To take a 6 mm tube (up to 6.1 mm) out of its fitting, the user presses this part with a fingertip. It spreads the claws that grip the tube. It must come back out by itself and never fall out, and the fitter should be able to push it in by hand.

Datum: the front face of the metal collar it slides in; minus is inward. The collar's bore is 8.2 mm down to -2.6, and 9.0 mm from there to -3.8. Six spring claws bend at radius 4.5 and -4.0. They slope inward at 55 degrees from the collar's face, and their tips are at radius 2.8 and -6.5. The tube passes through the middle.

Pressing should take less than 40 N. Make it for 20,000 fittings a year, -10 to 50 °C.

Acetal slides well on metal and springs back after a snap, so the sleeve is injection moulded in it, with two slides for its waist. Six ribs on the bore's core form its slits and draw out at the nose.

The bore is 6.25 mm and the barrel 8.0 mm. Near the inner end a barb reaches 8.6 mm. The barb must shrink by 0.4 mm to pass the collar, under 5%. It then catches behind the step.

A closed ring couldn't be pushed in by hand. At that strain acetal carries about 50 MPa, in a wall of about 1 mm and over some 2.5 mm of length, so the collar must squeeze the ring with 2π x 50 x 1 x 2.5, about 800 N. On the barb's 13 degree ramp, with friction of 0.2, that is a push of about 350 N, and a thumb gives about 100 N. So the sleeve has six slits, 1 mm wide and 5.5 mm long from the nose, and the barb sits on fingers that bend. Each finger is 2.7 mm wide and 0.9 mm thick, and bends in 0.2 mm at the barb, 2.7 mm from its root. With acetal's modulus of 2800 MPa and a second moment of 0.16 mm⁴, that takes 3 x 2800 x 0.16 x 0.2 / 2.7³, about 14 N. For six fingers on the same ramp the push is about 40 N. The root strains by 1.5 x 0.9 x 0.2 / 2.7², about 4%, which acetal bears for a single snap.

Between barb and flange the waist is 3.5 mm long. The collar's narrow bore is 2.6 mm, so 0.9 mm of travel remains, and the flange stops on the collar. The nose rests on the claws at radius 3.4. When it is pressed, the fingers lean on the tube, which brings the nose's edge in to radius 3.3. Pressed 0.9 mm, it turns each claw about 9 degrees. The tips then stand at about radius 3.2, clear of the tube. With only 0.6 mm of travel they would stand at about 3.03, and touch the tube where a claw lies across a slit. The claws are at least 1.4 mm wide, so they can't enter the slits. The claws push the sleeve back.

The flange is 11.6 mm across and 1.1 mm thick, for a fingertip, with 0.3 mm rounded edges.

The part in build123d (millimetres):

```python
"""Release sleeve. z = 0 lies 6.5 mm inward of the collar's front face, and plus is outward."""

from build123d import *

TUBE_BORE = 6.25
SLEEVE_D = 11.6
SLEEVE_FRONT = 8.5
SLEEVE_T = 1.1
SLEEVE_BARREL, BARB, SLEEVE_NOSE = 8, 0.3, 0.95
SLITS, SLIT_W, SLIT_L = 6, 1, 5.5
CLAW_AT = 2.6
BARB_AT = 3.9


def turned(*points):
    """The solid of an outline of (radius, z) points about the z axis."""
    with BuildPart() as solid:
        with BuildSketch(Plane.XZ):
            Polygon(*points, align=None)
        revolve(axis=Axis.Z)
    return solid.part


bore, barrel, flange = TUBE_BORE / 2, SLEEVE_BARREL / 2, SLEEVE_FRONT - SLEEVE_T
nose = [(bore, SLEEVE_NOSE), (bore + 0.3, SLEEVE_NOSE), (barrel, CLAW_AT - 0.4)]  # it rests on the claws
with BuildPart() as sleeve:
    add(turned(*nose, (barrel + BARB, BARB_AT - 0.4), (barrel + BARB, BARB_AT), (barrel, BARB_AT), (barrel, flange),
               (SLEEVE_D / 2, flange), (SLEEVE_D / 2, SLEEVE_FRONT), (bore, SLEEVE_FRONT)))
    fillet(sleeve.edges().group_by(Axis.Z)[-1], 0.3)
    with Locations((0, 0, SLEEVE_NOSE)), PolarLocations(barrel, SLITS):  # the barb sits on fingers that bend as it snaps in
        Box(2, SLIT_W, SLIT_L, align=(Align.CENTER, Align.CENTER, Align.MIN), mode=Mode.SUBTRACT)

result = sleeve.part
```
